A rubber block in a ball launcher's head is pushed backward each time a ball is driven over it. This pin passes through the block and holds it between two housing halves. Distances are from the block's mid-plane, along the pin.

- The block is 26 mm wide, with a 6.9 mm hole right through that should grip the pin.
- On each side a blind socket of 7.2 mm starts at 13.2 mm and ends at 20.2 mm in a shoulder round a 5.4 mm hole.
- The push averages about 7 N while a ball passes; take 15 N as the peak, at up to 62 balls a minute. The ball also presses the block down; take 50 N, as if the pin carried it all.
- The pin is pushed into the block by hand, and the second housing half must find its end blind.
- 4,000 a year are needed.

Together, 15 N backward and 50 N down make 52 N. In the middle of about 33 mm between the sockets, the moment is 430 N mm. A 7 mm tube with a 3.7 mm bore has a section modulus of 31 mm³, so the stress is 14 MPa. Moulded acetal takes that easily.

It is 40 mm long, 0.2 mm short of each socket's shoulder, and sits nearly 7 mm deep on both sides.

The outside is 7.0 mm at the middle and 6.6 near the ends. That is the draft for a mould that parts at mid-length. It also makes the pin easy to start in the 6.9 mm hole and tightest at the block's centre. The ends narrow further to 5.6 mm, so they find the sockets unseen.

The pin is cored from both ends, 4.2 mm at the mouths and 3.7 in the middle. Behind the narrowed ends this keeps the wall between 1.2 and 1.7 mm, so it cools evenly and stays straight.

The model, in CadQuery:

```python
"""Block bushing."""

import cadquery as cq

BUSH_D = 7
BUSH_L = 40

r, half = BUSH_D / 2, BUSH_L / 2

# Section in (radius, z), turned about the Z axis
result = (
    cq.Workplane("XZ")
    .polyline([
        (2.1, -half),
        (r - 0.7, -half),
        (r - 0.2, -half + 0.6),
        (r, 0),
        (r - 0.2, half - 0.6),
        (r - 0.7, half),
        (2.1, half),
        (1.85, 0),
    ])
    .close()
    .revolve(360, (0, 0, 0), (0, 1, 0))
)
```
